A wheel lift on a robot's wall needs a member that carries its guide rail and the two bearing blocks of its lead screw. Take the wall's outer face, the lift's middle and the rail's seat as datum. The 220 mm rail hangs under the seat, 15 mm out, on M3 screws at ±25 and ±100 mm. The bearing blocks, 12 mm thick, also hang from the seat level, centred at ±128 mm, each with two M5 threads from above, 7 and 23 mm out. The 3 mm wall has M5 holes at ±45 and ±112 mm, 10 mm above the seat. The rail pushes up with 907 N, shared by two carriages at ±83 mm. A battery plate stands 36 mm out; 1,600 a year.

Rail and bearing blocks hang from one level, so one flat underside should locate them all. A sawn 6061 flat bar, 30 × 20 mm and 268 mm long, gives that, and ends flush with the outer faces of the blocks.

The bar is 20 mm high, which puts the wall screws at mid-height. The load acts 15 mm from the wall: 907 × 0.015 = 13.6 N m. Pivoting on the upper edge, 10 mm from the screws, this pulls each of the four with 340 N. The carriages push between the inner and outer wall screws, so the bar hardly bends.

Wall threads are blind M5, 11 mm deep, and rail threads M3, 6 mm deep. The bearing blocks' screws pass right through the height in 5.5 mm holes and are tightened from above. The bar's front stays 6 mm behind the battery plate.

The part in FreeCAD (millimetres):

```python
"""Lift beam.

X runs along the wall from the lift's middle, Y up from the rail's seat, Z outward; the wall's outer face lies at Z = -10.
"""

import FreeCAD as App
import Part
from FreeCAD import Vector

WALL_OUT = -10
CROSS_RAIL = (220, (-100, -25, 25, 100))
SCREW_W = 5
JOURNAL_U = 122
BEAM_H = 20
BEAM_W = 30
BEAM_SCREWS = (-112, -45, 45, 112)
PILLOW_T = 12
PILLOW_SCREWS = (-8, 8)
UP = Vector(0, 0, 1)
NORTH = Vector(0, 1, 0)
BOTH = (-1, 1)
PITCH = {3: 0.5, 4: 0.7, 5: 0.8, 6: 1, 8: 1.25, 10: 1.5, 12: 1.75}
CLEAR = {3: 3.4, 4: 4.5, 5: 5.5, 6: 6.6, 8: 8.5, 12: 13}


def holes(shape, d, depth, points, way=UP):
    return shape.cut([Part.makeCylinder(d / 2, depth, Vector(*point), way) for point in points])


def blind_threads(shape, m, depth, points, way=UP):
    shape = holes(shape, m, depth, points, way)
    return holes(shape, m - PITCH[m], depth + 4 * PITCH[m], points, way)


PILLOW_U = JOURNAL_U + PILLOW_T / 2


def make_lift_beam():
    half = JOURNAL_U + PILLOW_T
    beam = Part.makeBox(2 * half, BEAM_H, BEAM_W, Vector(-half, 0, WALL_OUT))
    beam = blind_threads(beam, 5, 11, [(u, BEAM_H / 2, WALL_OUT) for u in BEAM_SCREWS])
    beam = blind_threads(beam, 3, 6, [(u, 0, SCREW_W) for u in CROSS_RAIL[1]], NORTH)
    beam = holes(beam, CLEAR[5], BEAM_H, [(s * PILLOW_U, 0, SCREW_W + w) for s in BOTH for w in PILLOW_SCREWS], NORTH)
    return beam


result = make_lift_beam()
Part.show(result)
```
